The jaw closes a reception robot's head from below. Origin on the nodding axis, x left, y back, z up.

- Joints: the face and the back of the head end on two planes that fall at 45°, forward and backward, from a line at y −14, z 4.
- The head's skin runs on over it: half width 73.5 at z 0, 45 at −37, 25.5 at −63; front at y −96, −91 and −84; lowest point −73.
- Fastening points are in the face only: pilot holes for 2.9 × 13 screws, square to the front plane, at x ±45, 38 down the slope, and x ±19, 77 down. They are 10 deep.
- The neck, 43 to 47 thick, stands in the middle, with a guard 54 wide behind it. The head nods by 20° each way and must touch neither.
- A finger under the chin may press with 15 N.
- 40 a year, black; no screws visible from the front.

The jaw is a wedge of the head's skin with a large hole in it. It is printed in PA12 with a 2.2 mm wall, filled and painted black; 15 N on the chin is little for that.

The nod sets the opening. At z = −73, 20° move the neck by 73 × tan 20° = 27 mm, and with its half thickness of 23.5 it needs about 50. So the opening is 56 wide and grows from 66 long at z = −15 to 107 at −73. Behind the axis the jaw is open right through, at least 56 wide, so the guard passes with at least 1 mm on each side.

Four 9 mm bosses stand square to the front joint. Ribs, 3 thick, tie them to the side walls. The screws go up from below, with 4 mm of nylon under their heads, and reach 9 mm into the face. Their heads lie in 5.9 holes under the chin, out of sight. The rear joint has no screws; there the jaw only butts against the back of the head.

The part in FreeCAD (millimetres):

```python
"""Jaw."""

import math

import FreeCAD as App
import Part
from FreeCAD import Vector

X, Y, Z = Vector(1, 0, 0), Vector(0, 1, 0), Vector(0, 0, 1)
SIDES = (1, -1)  # the robot's left (+x) and right


def sin(a):
    return math.sin(math.radians(a))


def cos(a):
    return math.cos(math.radians(a))


PASS_HOLE = 3.2
HEAD_HOLE = 5.9
CLEVIS_R = 13
TILT_Z, HEAD_WALL, HEAD_SEAM, JAW_Z, JAW_SLOPE = 1475, 2.2, -14, 4, 45
NECK_OPENING = ((-80, 56, 112, 24), (-15, 56, 66, 14))  # z, width, length, corner
NAPE_HALF = 27
NAPE_TOP = 26
NAPE_GAP = 1.5
JAW_SCREWS = [(s * x, t) for x, t in ((45, 38), (19, 77)) for s in SIDES]  # across, and down the jaw line
JAW_SEAT = 4
HEAD_ROWS = [  # z, front, back, half width, y of the widest line, fullness
    (1402, -70, -58, 7, -64, 2), (1405, -78, -49, 17, -63, 2), (1412, -84, -36, 25.5, -60, 2), (1424, -88, -8, 34.5, -53, 2), (1438, -91, 24, 45, -43, 2),
    (1455, -93.5, 50, 58.5, -31, 2), (1475, -96, 67, 73.5, -19, 2.05), (1495, -98, 76, 80.5, -14, 2.15), (1522, -98, 79, 81.5, -13, 2.2), (1550, -90, 72, 76, -12, 2.15),
    (1572, -74, 55, 61, -10, 2.05), (1588, -52, 33, 41, -10, 2), (1596.5, -30, 10, 20, -10, 2), (1599, -15, -5, 5, -10, 2)]


def rod(at, way, d, length):
    return Part.makeCylinder(d / 2, length, Vector(*at), way)


def block(x0, x1, y0, y1, z0, z1):
    return Part.makeBox(abs(x1 - x0), abs(y1 - y0), abs(z1 - z0), Vector(min(x0, x1), min(y0, y1), min(z0, z1)))


def even(rows, count, spans):
    """So many rows at even steps, on smooth curves through the given ones; the first columns, spans of them, measure the steps."""
    steps = [math.dist(a[:spans], b[:spans]) for a, b in zip(rows, rows[1:])]
    rates = [[(v - u) / h for u, v in zip(a, b)] for a, b, h in zip(rows, rows[1:], steps)]
    slopes = [rates[0], *([(p * k + q * h) / (h + k) for p, q in zip(a, b)] for a, b, h, k in zip(rates, rates[1:], steps, steps[1:])), rates[-1]]
    out = []
    for i in range(count):
        s, k = i * sum(steps) / (count - 1), 0
        while k < len(steps) - 1 and s > steps[k]:
            s, k = s - steps[k], k + 1
        t, h = s / steps[k], steps[k]
        out.append([(1 + 2 * t) * (1 - t) ** 2 * a + t * (1 - t) ** 2 * h * p + t * t * (3 - 2 * t) * b + t * t * (t - 1) * h * q
                    for a, b, p, q in zip(rows[k], rows[k + 1], slopes[k], slopes[k + 1])])
    return out


def reach(a, wide, deep, n):
    """Radius of a superellipse at the angle a."""
    return (abs(cos(a) / wide) ** n + abs(sin(a) / deep) ** n) ** (-1 / n)


def arch(p, q, bulge, n_p, n_q, mid=0.5, count=12):
    """Points of half a section, from p over the bulge to q."""
    p, q = Vector(*p), Vector(*q)
    centre, points = p + (q - p) * mid, []
    for k in range(count + 1):
        a = 180 * k / count
        r = reach(a, 1, 1, n_p if a < 90 else n_q)
        points.append(centre + ((p if a < 90 else q) - centre) * (r * abs(cos(a))) + bulge * (r * sin(a)))
    return points


def inset(arches, side, wall):
    """The arches one wall further in; the first and last stay flat."""
    moved = []
    for i, row in enumerate(arches):
        before, after = arches[max(i - 1, 0)], arches[min(i + 1, len(arches) - 1)]
        centre, new = (row[0] + row[-1]) * 0.5, []
        for k, p in enumerate(row):
            along = row[k + 1] - row[k - 1] if 0 < k < len(row) - 1 else side
            normal = along.cross(after[k] - before[k])
            normal.normalize()
            new.append(p + normal * math.copysign(wall, normal.dot(centre - p)))
        if i in (0, len(arches) - 1):
            way = (row[-1] - row[0]).cross(side)
            way.normalize()
            way = way * math.copysign(1, way.dot((after if i == 0 else before)[len(row) // 2] - centre))
            new = [p + way * (wall - way.dot(p - centre)) for p in new]
        moved.append(new)
    return moved


def section_edge(points, side):
    """A cubic spline through the points, at even knots, that starts along side and ends against it."""
    last = len(points) - 1
    ways = [Vector(0, 0, 0) for _ in points]
    ways[0] = side * (points[1] - points[0]).Length
    ways[-1] = side * -(points[-1] - points[-2]).Length
    # the slopes at the inner points settle where the curvature is continuous
    for _ in range(40):
        for k in range(1, last):
            ways[k] = ((points[k + 1] - points[k - 1]) * 3 - ways[k - 1] - ways[k + 1]) * 0.25
    poles = [points[0], points[0] + ways[0] * (1 / 3)]
    for k in range(1, last):
        poles.append((points[k] + ways[k] * (1 / 3)) * 2 - (points[k + 1] - ways[k + 1] * (1 / 3)))
    poles += [points[-1] - ways[-1] * (1 / 3), points[-1]]
    curve = Part.BSplineCurve()
    curve.buildFromPolesMultsKnots(poles, [4] + [1] * (last - 1) + [4], [float(k) for k in range(last + 1)], False, 3)
    return curve.toShape()


def whole_body(arches, side, wall=0.0):
    """A smooth solid through the arches and their mirror images, shut at both ends. With a wall: the room inside."""
    rows = inset(arches, side, wall) if wall else arches
    wires = [Part.Wire([section_edge(row, side), section_edge([p - side * (2 * p.dot(side)) for p in row[::-1]], side * -1)]) for row in rows]
    return Part.makeLoft(wires, True, False, False, 8)


def head_arches():
    return [arch((0, back, z - TILT_Z), (0, front, z - TILT_Z), X * wide, n, n, (back - mid) / (back - front), 14)
            for z, front, back, wide, mid, n in even(HEAD_ROWS, 28, 4)]


def rounded_rectangle(z, width, length, corner):
    x, y = width / 2 - corner, length / 2 - corner
    arcs = [Part.makeCircle(corner, Vector(u, v, z), Z, 90 * k, 90 * k + 90)
            for k, (u, v) in enumerate(((x, y), (-x, y), (-x, -y), (x, -y)))]
    edges = []
    for a, b in zip(arcs, arcs[1:] + arcs[:1]):
        edges += [a, Part.makeLine(a.valueAt(a.LastParameter), b.valueAt(b.FirstParameter))]
    return Part.Wire(edges)


JAW_LINE = App.Placement(Vector(0, HEAD_SEAM, JAW_Z), App.Rotation(X, JAW_SLOPE))


def on_jaw_line(shape):
    return shape.transformed(JAW_LINE.toMatrix())


# the room inside, less the screws' bosses and their ribs
room = whole_body(head_arches(), X, HEAD_WALL)
room = room.cut([on_jaw_line(rod((x, -t, -40), Z, 9, 54)) for x, t in JAW_SCREWS])
room = room.cut([on_jaw_line(block(x, 2 * x, -t - 1.5, -t + 1.5, -8, 13)) for x, t in JAW_SCREWS])

# the head below the jaw line and in front of the skull, hollow
jaw = whole_body(head_arches(), X).common(on_jaw_line(block(-100, 100, -150, 0, -150, 0)))
jaw = jaw.cut(room)

# openings for the neck and the nape
jaw = jaw.cut(Part.makeLoft([rounded_rectangle(*row) for row in NECK_OPENING], True))
half = NAPE_HALF + NAPE_GAP
jaw = jaw.cut(block(-half, half, -CLEVIS_R, 80, -80, NAPE_TOP))

# each screw's hole up through its boss: narrow as far as the head's seat, and wide enough for the head from there out
for x, t in JAW_SCREWS:
    jaw = jaw.cut(on_jaw_line(rod((x, -t, 1), -Z, PASS_HOLE, JAW_SEAT + 1)))
    jaw = jaw.cut(on_jaw_line(rod((x, -t, -JAW_SEAT), -Z, HEAD_HOLE, 100 - JAW_SEAT)))

result = jaw
Part.show(result)
```
